Two E1.S drives stand on edge at a server's front, each in a latching carrier 9.5 mm wide and 34 mm high. This part houses them.

Datum: x from the chassis wall's inner face, y rearwards from the grille's face, z from the chassis floor.
- Carriers run at z 2.8, their middles at x 7 and 19.
- Shut, a lever's claw reaches 2.4 mm below that level and pushes forward on an edge at y -6.5. It spans 1.2 mm towards the wall and 3 mm away from it.
- Opening, the lever's heel pushes on a face at y -10.5.
- A carrier has lugs at its top, 0.9 mm proud each side and 1.4 mm high. Upside down, it must be stopped.
- Countersunk M3 screws come through the wall at y 48 and 100, z 43.2. A rivet's tail, 5.3 mm across, stands 0.6 mm in from it at y 10, z 21.
- The drives' circuit board stands at y 121.5, screwed at x 13.4, z 43.2 and x 31.5, z 20.
- A label tag slides on two posts at y 60 and 75, z 18.8, on the side away from the wall.
- The grille ends at z 42.2.
- A port panel begins at x 27.7, and the tag must pass between it and this part.
- Air must pass. 3,000 a year.

The levers need firm edges to push on, and the room beside the wall is narrow, so I fold one sheet of 1.0 mm galvanised steel into a tube, 24 × 34.2 mm inside. It is punched flat, its lips are bent first, and then it is closed over a mandrel. The seam stays open at the top, beside the wall.

Two slots in the floor take the claws. The floor's front edge turns down to the chassis floor and gives the heels their face. The roof's front edge turns up to 0.3 mm below the grille.

Embossed ribs guide the drives: 0.65 mm high between them on floor and roof, 0.9 mm on the sides. A key 2 mm wide is lanced up 1.7 mm midway between the bays, where only the lugs of an inverted carrier meet it.

A flange along the wall has two tapped collars for the screws, and an 8 mm hole clears the rivet. Two rear flanges carry the circuit board on standoffs. Eight 7 mm square holes near the rear let air out.

CAD program (CadQuery, mm):

```python
"""Drive cage.

x runs from the chassis's middle to the right, seen from the front; the wall's inner face is at x 130.35.
y is the brief's. The top of the chassis floor is at z 3.
"""

from itertools import pairwise
from math import sqrt
import cadquery as cq

SIDES = (-1, 1)


def row(first, pitch, count):
    return [first + pitch * k for k in range(count)]


T = 1.0
BEND_R = 0.8
BEND = BEND_R + T  # from the outside corner to where a bend begins
CLINCH_HOLE = 4.2
COLLAR_H = 1.0
HALF = 262.7 / 2
BASE = 2  # underside of the chassis floor
FLOOR, INNER = BASE + T, HALF - T
GRILLE_FOOT = 45.2
PIVOT = (10, 24)
DRIVE_PITCH = 12
BAY_X = (INNER - T - 2 * DRIVE_PITCH, INNER - T)
BAY_Z = 5.8
BAY_H = 34.2
BAY_MOUTH = -10.5
BAY_BROW = -5
BAY_END = 118.5
DRIVE_X = row(BAY_X[0] + DRIVE_PITCH / 2, DRIVE_PITCH, 2)
MIDDLE_RIB, SIDE_RIB, BAY_RIB_Y = dict(l=14, w=1.3, r=0.6, h=0.65), dict(l=14, w=2, r=0.9, h=0.9), (28, 98)
BAY_SCREWS, BACKPLANE_SCREWS = [(48, 46.2), (100, 46.2)], [(98.9, 23), (117, 46.2)]
BAY_VENT = 7
BAY_VENT_Y = (100, 110)
BAY_KEY, LIP_NOTCHES = dict(w=2, l=2.2), (112.7, 119.7, 125.3)  # the key stops the lugs of a carrier that is upside down
TAG_Z = 21.75
TAG_POSTS = (60, 75)
CARRIER_Y = -12
CLAW_Y = 5.55


def across(axis, at=0):
    """The workplane square to an axis: (y, z), (x, z) or (x, y)."""
    plane, origin = {"x": ("YZ", (at, 0, 0)), "y": ("XZ", (0, at, 0)), "z": ("XY", (0, 0, at))}[axis]
    return cq.Workplane(plane, origin=origin)


def block(xs, ys, zs):
    size = [b - a for a, b in (xs, ys, zs)]
    return cq.Workplane().box(*size, centered=False).translate((xs[0], ys[0], zs[0]))


def pins(axis, at, points, d, reach=3):
    """Round cutters that reach to both sides of a plane."""
    return across(axis, at).pushPoints(points).circle(d / 2).extrude(reach, both=True)


def fold(axis, span, line, t, r=BEND_R):
    """Sheet that lies left of a line (right, if t is negative) and is bent square at its corners."""
    near = [cq.Vector(*p) for p in line]
    ways = [(b - a).normalized() for a, b in pairwise(near)]
    lefts = [cq.Vector(-way.y, way.x, 0) for way in ways]
    far = [p + (a + b) * (t / (1 + a.dot(b))) for p, a, b in zip(near, lefts[:1] + lefts, lefts + lefts[-1:])]
    radii = (r, r + abs(t))
    if ways[0].cross(ways[1]).z * t > 0:  # the line runs round the outside of the bends
        radii = radii[::-1]

    section = across(axis, sum(span) / 2).moveTo(far[0].x, far[0].y)
    for side, radius in zip((near, far[::-1]), radii):
        section = section.lineTo(side[0].x, side[0].y)
        for a, p, b in zip(side, side[1:], side[2:]):
            u, v = (a - p).normalized() * radius, (b - p).normalized() * radius
            start, middle, end = p + u, p + (u + v) * (1 - sqrt(0.5)), p + v
            section = section.lineTo(start.x, start.y).threePointArc((middle.x, middle.y), (end.x, end.y))
        section = section.lineTo(side[-1].x, side[-1].y)
    return section.close().extrude(abs(span[1] - span[0]) / 2, both=True)


def rib(frame, l, w, r, h):
    """A rib with a flat top of l x w and walls at 45 degrees."""
    foot = cq.Sketch().rect(l + 2 * h, w + 2 * h).vertices().fillet(r + h)
    top = cq.Sketch().rect(l, w).vertices().fillet(r)
    return cq.Workplane(frame).placeSketch(foot, top.moved(cq.Location(cq.Vector(0, 0, h)))).loft(ruled=True)


BAY_LANCE = (sum(BAY_X) / 2, BAY_MOUTH + BEND + T + BAY_KEY["l"] / 2, BAY_Z)
BAY_RIBS = [(cq.Plane((sum(BAY_X) / 2, y, z), (0, 1, 0), (0, 0, s)), MIDDLE_RIB) for y in BAY_RIB_Y for z, s in ((BAY_Z, 1), (BAY_Z + BAY_H, -1))]
BAY_RIBS += [(cq.Plane((x, y, TAG_Z), (0, 1, 0), (s, 0, 0)), SIDE_RIB) for y in BAY_RIB_Y for x, s in zip(BAY_X, (1, -1))]

(left, right), roof, under = BAY_X, BAY_Z + BAY_H, BAY_Z - T
lips, mouth, end = (left + BEND_R, right - BEND_R), BAY_MOUTH + BEND, BAY_END - BEND

cage = (
    fold("y", (mouth, end), [(right, roof - 0.2), (right, BAY_Z), (left, BAY_Z), (left, roof), (lips[1], roof)], T)
    .cut(block((left - T, right), (mouth, BAY_BROW + BEND), (roof - BEND_R, roof + T)))
    .union(fold("x", lips, [(0, roof), (BAY_BROW, roof), (BAY_BROW, GRILLE_FOOT - 0.3)], -T))
    .union(fold("x", lips, [(mouth + 1, BAY_Z), (BAY_MOUTH, BAY_Z), (BAY_MOUTH, FLOOR)], T))
    .union(fold("y", (36, 112), [(right - 3, roof), (INNER, roof), (INNER, 50.5)], T))
    .union(fold("x", lips, [(end - 2, roof), (BAY_END, roof), (BAY_END, 52)], T))
    .union(fold("z", (12, 34), [(left, end - 2), (left, BAY_END), (93, BAY_END)], T))
)

for x in DRIVE_X:  # the levers' claws go in here
    cage = cage.cut(block((x - 3.7, x + 1.6), (CARRIER_Y + CLAW_Y - 0.05, CARRIER_Y + 10.3), (under, BAY_Z)))
for x in LIP_NOTCHES:
    cage = cage.cut(block((x - 0.6, x + 0.6), (BAY_MOUTH, BAY_MOUTH + T), (FLOOR, FLOOR + 0.7)))

x, y, z = BAY_LANCE
key_x, key_y = (x - BAY_KEY["w"] / 2, x + BAY_KEY["w"] / 2), y - BAY_KEY["l"] / 2
cage = cage.cut(block(key_x, (key_y, key_y + BAY_KEY["l"]), (under, z)))
cage = cage.union(block(key_x, (key_y - T / 2, key_y + T / 2), (under, under + BAY_KEY["l"] + T / 2)))

roof_vents = [(x, y) for x in DRIVE_X for y in BAY_VENT_Y]
side_vents = [(y, TAG_Z + s * 10) for y in BAY_VENT_Y for s in SIDES]
cage = (
    cage.cut(across("z", roof).pushPoints(roof_vents).rect(BAY_VENT, BAY_VENT).extrude(T, both=True))
    .cut(across("x", left).pushPoints(side_vents).rect(BAY_VENT, BAY_VENT).extrude(T, both=True))
    .cut(pins("y", BAY_END, BACKPLANE_SCREWS, CLINCH_HOLE, T))
    .cut(pins("x", right, [PIVOT], 8, T))
    .cut(pins("x", left, [(y, TAG_Z) for y in TAG_POSTS], CLINCH_HOLE))
)

# Extruded holes, tapped M3, about four threads deep.
cage = cage.union(across("x", right).pushPoints(BAY_SCREWS).circle((3 + T) / 2).extrude(-COLLAR_H))
cage = cage.cut(pins("x", right, BAY_SCREWS, 3, 3 / 2))

for frame, size in BAY_RIBS:
    raised = rib(frame, **size)
    cage = cage.union(raised).cut(raised.translate(frame.zDir * -T))

result = cage
```
